Design the handle of folding pliers that also stows a small torch. Datum: front post centre, x to the rear post, y to the open side.

- Posts of 3.9 mm at x = 0 and 60, 12.5 mm long under the head. Each one's screw tightens on the post's end, not on the wall.
- Torch on the rear post: 10.8 mm wide with its spacers. Its head, 11.8 mm across, lies 21 to 42 mm from that post, tilted 7.9 degrees to the open side.
- A tang stop on the front post, 8.5 mm wide, stands on the floor at y = -4.2 as far as x = 10.7, and butts on the floor's front edge at x = 2.
- Folded, a jaw 4.8 mm thick enters through the back. Its flank runs from (25, -0.9) to (43.4, -7.0), and the handle must press on it to shut the jaws.
- A leaf spring is riveted to the floor at x = 46.5 by a 2.5 mm shank.

The palm presses on the back with 100 N at x = 50. Expect rain and pocket wear. 200,000 a year.

The torch's head is wider than the space between the walls, so both walls are cut down in scallops that follow it. That sets the material. At x = 20 the moment is 100 × 30 = 3,000 N mm on about 11.1 mm³, or 270 MPa, more than formable aluminium bears. I use 0.8 mm stainless 420, blanked, pressed to a channel, hardened and lacquered.

The walls stand 10.9 mm apart, which leaves the torch 0.1 mm of play. The inside bends are 1.2 mm, one and a half times the sheet.

A 5.4 mm slot runs to x = 44 and lets the jaw in with 0.3 mm each side. From its end a 3.2 mm tongue is lanced and bent inward along the jaw's flank, so folding the handle shuts the jaws with no extra piece. The floor starts at x = 2 to give the tang stop its edge.

The 4 mm post holes are pierced after forming, so that they line up.

The model, in CadQuery:

```python
"""Light handle."""

from math import atan2, cos, dist, radians, sin, tan
import cadquery as cq

SPAN = 60  # front post to rear post
PIVOT_HOLE = 4
SPACER_T = 1.2
WIDTH, SHEET, BEND = 12.5, 0.8, 1.2  # hardened stainless under the colour: aluminium this thin would bend at the torch's cut-out
INSIDE = WIDTH / 2 - SHEET
NOSE_R, BACK_REAR, BACK_SLOPE = 5, -7.8, radians(3)
BACK = [(-8, -NOSE_R), (28, -NOSE_R, 50), (40, BACK_REAR + (SPAN - 40) * tan(BACK_SLOPE), 50), (70, BACK_REAR - (70 - SPAN) * tan(BACK_SLOPE))]
BUTT = [(64.7, -9), (66.1, -1.5, 30), (64.4, 5.9, 0.6)]
TORCH_CUT = [(46, 5.65, 0.8), (45.3, 3.6, 1), (43.2, 2.9, 1), (42.8, 1.2, 1), (40.8, 0.7, 1), (40, -1.3, 1), (19.2, 0.8, 1), (18.6, 2.7, 1), (16.9, 3.2, 1), (16.2, 5.2, 0.8)]
SLOT_W, SLOT_END, FLOOR_START = 5.4, 44, 2  # the folded jaw lies in this slot of the back
TONGUE_W, TONGUE_END = 3.2, 30.6  # lanced from the slot and bent in: it shuts the jaws as the handle folds, and keeps them off the torch
STOP_SIDE = INSIDE - SPACER_T
LUG_PLAY = 0.15
LEAF_RIVET, LEAF_HOLE = 46.5, 2.6
LEAF_PLACE = cq.Plane(
    origin=(LEAF_RIVET, BACK_REAR + (SPAN - LEAF_RIVET) * tan(BACK_SLOPE) + SHEET / cos(BACK_SLOPE), 0),
    xDir=(0, 0, 1),
    normal=(sin(BACK_SLOPE), cos(BACK_SLOPE), 0),
)
JAW_L = 33.5
JAW_W = 6.2
TIP_W = 1.2
EYE = (-10.2, -5.55)
FOLDED = 3.5  # degrees of the folded handle off the shut jaws' axis, with its tongue on the other jaw's flank
FLANK = [(JAW_L, 0), (JAW_L, TIP_W, 0.4), (14.8, JAW_W, 20)]


def rounded(corners):
    """A closed line through corners (x, y), or (x, y, radius) where they are rounded."""
    face = cq.Face.makeFromWires(cq.Wire.makePolygon([cq.Vector(c[0], c[1], 0) for c in corners], close=True))
    for x, y, radius in (c for c in corners if len(c) == 3):
        corner = min(face.Vertices(), key=lambda v: dist(v.toTuple(), (x, y, 0)))
        face = face.fillet2D(radius, [corner])
    return face.outerWire()


def plate(line, width):
    """The solid inside such a line, with its width centred on the XY plane."""
    return cq.Workplane("XY").add(line.translate(cq.Vector(0, 0, -width / 2))).toPending().extrude(width)


def channel(inset):
    """The handle's outside (inset 0) or inside (inset SHEET), with its walls still untrimmed."""
    line = rounded(BACK + [(BACK[-1][0], 12), (BACK[0][0], 12)])
    if inset:
        line = line.offset2D(-inset)[0]
    return (
        plate(line, WIDTH - 2 * inset)
        .faces("|Z")
        .edges()
        .filter(lambda e: e.Center().y < -NOSE_R / 2)
        .fillet(BEND + SHEET - inset)
    )


def tongue_line(inset):
    """The tongue's outside (inset 0), which lies on the folded jaw's flank, or its inside (inset SHEET)."""
    turn = cq.Location((0, 0, 0), (0, 0, 1), -FOLDED)
    tip, crown = ((turn * cq.Location((x - EYE[0], y + EYE[1], 0))).toTuple()[0] for x, y, _ in FLANK[1:])
    rise = atan2(crown[1] - tip[1], tip[0] - crown[0])

    def flank(x):
        return tip[1] + (tip[0] - x) * tan(rise) + inset / cos(rise)

    def floor(x):
        return BACK_REAR + (SPAN - x) * tan(BACK_SLOPE) + inset / cos(BACK_SLOPE)

    root = tip[0] + (flank(tip[0]) - floor(tip[0])) / (tan(rise) - tan(BACK_SLOPE))
    return [(SLOT_END + 0.5, floor(SLOT_END + 0.5)), (root, floor(root), BEND + SHEET - inset), (TONGUE_END, flank(TONGUE_END))]


# the walls' outline
walls = plate(rounded([(0, BUTT[0][1]), *BUTT, *TORCH_CUT, (0, NOSE_R)]), 2 * WIDTH).union(
    cq.Workplane("XY", origin=(0, 0, -WIDTH)).circle(NOSE_R).extrude(2 * WIDTH)
)

# jaw slot
slot = cq.Workplane("XZ").rect(2 * SLOT_END, SLOT_W).extrude(10).edges("|Y").fillet(0.4)
front = cq.Workplane("XZ").center(FLOOR_START - NOSE_R, 0).rect(2 * NOSE_R, 2 * (STOP_SIDE + LUG_PLAY)).extrude(10)

tongue = plate(rounded(tongue_line(0) + tongue_line(SHEET)[::-1]), TONGUE_W)
pivots = (
    cq.Workplane("XY", origin=(0, 0, -WIDTH))
    .pushPoints([(0, 0), (SPAN, 0)])
    .circle(PIVOT_HOLE / 2)
    .extrude(2 * WIDTH)
)
leaf_hole = cq.Workplane(LEAF_PLACE).circle(LEAF_HOLE / 2).extrude(1.5 * SHEET, both=True)

result = (
    channel(0)
    .cut(channel(SHEET))
    .intersect(walls)
    .cut(slot.union(front))
    .union(tongue)
    .cut(pivots)
    .cut(leaf_hole)
)
```
